- Closes the motor bore in the end of a pipe robot's plastic link, and is the hard stop when the next link folds against it.
- Datum: bore centre on the end face. Bore 22.5 mm, with a counterbore 25.5 × 1.2 mm for an O-ring 22 × 1.5.
- End face: 38 mm wide, 15 mm up to an edge rounded by 2 mm, with 5.5 mm bevels at the upper corners. An arm passes 13.75 mm below the datum.
- M2 threads 15 mm to either side.
- Two foam pads, 6 wide × 6.3 high × 9 mm thick, stand on the face at one side edge, centred 6.35 mm above and below the datum.
- The hinge axis is upright, 28.5 mm out. The next link's flat side runs 19 mm from it and must land flat at 107° from straight. The turning hub leaves 8 mm of depth.
- The pads absorb most of a 1.2 J blow.
- Splashing water; 20 a year.

The stop sets the shape. At 107° the next link's side lies 17° off the end face, so the plate gets a roof: a ridge 14 mm wide and 6.5 mm high, with 17° slopes down to 2.8 mm at the edges. The slope then lies 22·cos17° − 7·sin17° = 19 mm from the hinge axis, which is where the next link's side runs, so the blow lands on a face and not on an edge.

PA12, printed from powder, suits 20 pieces with two slopes and notches, and needs no tool. A 22 mm spigot, 2 mm long, enters the bore and keeps the O-ring in its counterbore. The plate seats hard on the housing, so the ring is squeezed by a fixed 0.3 mm.

Two notches clear the pads by 0.2 mm. The countersunk M2 heads are sunk below the slopes, out of the next link's way. The lower edge stops 13.5 mm under the datum, 0.25 mm clear of the arm.

The model, in FreeCAD:

```python
"""Drive end plate.

The origin lies on the end face, 11 mm below the bore's centre. X runs across the face toward the pads' edge, Y up and Z out of the link.
"""

import math
import FreeCAD as App
import Part
from FreeCAD import Vector

MID_LINK = 120
MOST_FOLD = 107  # here the roof of an end plate lies flat on the next link
CLEAR = {2: 2.2, 2.5: 2.7, 3: 3.2}
SINK = 4.6  # countersink for ISO 10642 M2
SEAT_DROP = 0.005  # keeps a countersink's rim just below the sloped roof
BEVEL_BLEND = 3  # rounds both edges of a link's long bevels
HUB_D = 38
HUB_END = 26
HUB_R = HUB_D / 2
OUTER_SEAM = -2.5
MOTOR_Z = 11
DRIVE_HALF = HUB_R
DRIVE_END = 91.5
DRIVE_SIDE = 26
DRIVE_BEVEL = 5.5
DRIVE_ROUND = 2
MOTOR_ROOM = 22.5
DRIVE_PLATE_SCREWS = [(y, MOTOR_Z) for y in (-15, 15)]
PLATE_NOSE, PLATE_RIDGE, PLATE_SLOPE, PLATE_SPIGOT = 22, 7, MOST_FOLD - 90, 2
BUFFER_PLAY = 0.2
MID_BUFFER_WIDE = 6
MID_BUFFER = (14.2, 20.5)
MID_BUFFERS = [Vector(0, z, 0) for z in (0, 2 * MOTOR_Z - sum(MID_BUFFER))]


def polygon_face(points):
    return Part.Face(Part.makePolygon(points + points[:1]))


def sunk(depth, above=0):
    """Countersunk hole for M2."""
    hole = CLEAR[2] / 2
    cone = SINK / 2 - hole
    head = Part.makeCylinder(SINK / 2, above + 0.1)
    seat = Part.makeCone(hole, SINK / 2, cone, Vector(0, 0, -cone))
    shank = Part.makeCylinder(hole, depth - cone, Vector(0, 0, -depth))
    return head.multiFuse([seat, shank])


def window(x0, x1, y0, y1):
    return polygon_face([Vector(x0, y0, 0), Vector(x1, y0, 0), Vector(x1, y1, 0), Vector(x0, y1, 0)])


def plate_face(half, low, high, bevel):
    """Seen along the link: x runs across it, y is up."""
    return polygon_face([
        Vector(-half, low, 0),
        Vector(half, low, 0),
        Vector(half, high - bevel, 0),
        Vector(half - bevel, high, 0),
        Vector(-half + bevel, high, 0),
        Vector(-half, high - bevel, 0),
    ])


def plate_thickness(whole, y):
    return whole - max(y - PLATE_RIDGE, 0) * math.tan(math.radians(PLATE_SLOPE))


def plate_seats(whole, screws):
    return [Vector(y, z, plate_thickness(whole, abs(y) + SINK / 2) - SEAT_DROP) for y, z in screws]


DRIVE_PLATE = MID_LINK - PLATE_NOSE - DRIVE_END


def middle_pad(play=0):
    """The upper pad's outline, at the side edge that folds against the next link; play widens it to the notch."""
    return window(DRIVE_HALF - MID_BUFFER_WIDE - play, DRIVE_HALF + play, MID_BUFFER[0] - play, MID_BUFFER[1] + play)


def drive_plate_face():
    return plate_face(DRIVE_HALF, OUTER_SEAM, DRIVE_SIDE - DRIVE_ROUND, DRIVE_BEVEL - DRIVE_ROUND)


face = drive_plate_face()
whole = DRIVE_PLATE
centre = MOTOR_Z
opening = MOTOR_ROOM
screws = DRIVE_PLATE_SCREWS
notches = [middle_pad(BUFFER_PLAY).translated(place) for place in MID_BUFFERS]

plate = face.extrude(Vector(0, 0, whole))
# the upright edges at both ends of the bevels
bevel_edges = [e for e in plate.Edges
               if e.BoundBox.ZLength > whole / 2 and e.CenterOfMass.y > centre]
plate = plate.makeFillet(BEVEL_BLEND, bevel_edges)

half = DRIVE_HALF + 1
roof = polygon_face([Vector(x, -2 * HUB_END, z) for x, z in (
    (-half, 0),
    (half, 0),
    (half, plate_thickness(whole, half)),
    (PLATE_RIDGE, whole),
    (-PLATE_RIDGE, whole),
    (-half, plate_thickness(whole, half)),
)])
plate = plate.common(roof.extrude(Vector(0, 4 * HUB_END, 0)))

spigot = Part.makeCylinder(opening / 2 - 0.25, PLATE_SPIGOT, Vector(0, centre, -PLATE_SPIGOT))
rim = [e for e in spigot.Edges if abs(e.CenterOfMass.z + PLATE_SPIGOT) < 0.01]
plate = plate.fuse(spigot.makeChamfer(0.5, rim)).removeSplitter()

for seat in plate_seats(whole, screws):
    plate = plate.cut(sunk(whole, whole).translated(seat))
for notch in notches:
    plate = plate.cut(notch.extrude(Vector(0, 0, whole)))

result = plate.removeSplitter()
Part.show(result)
```
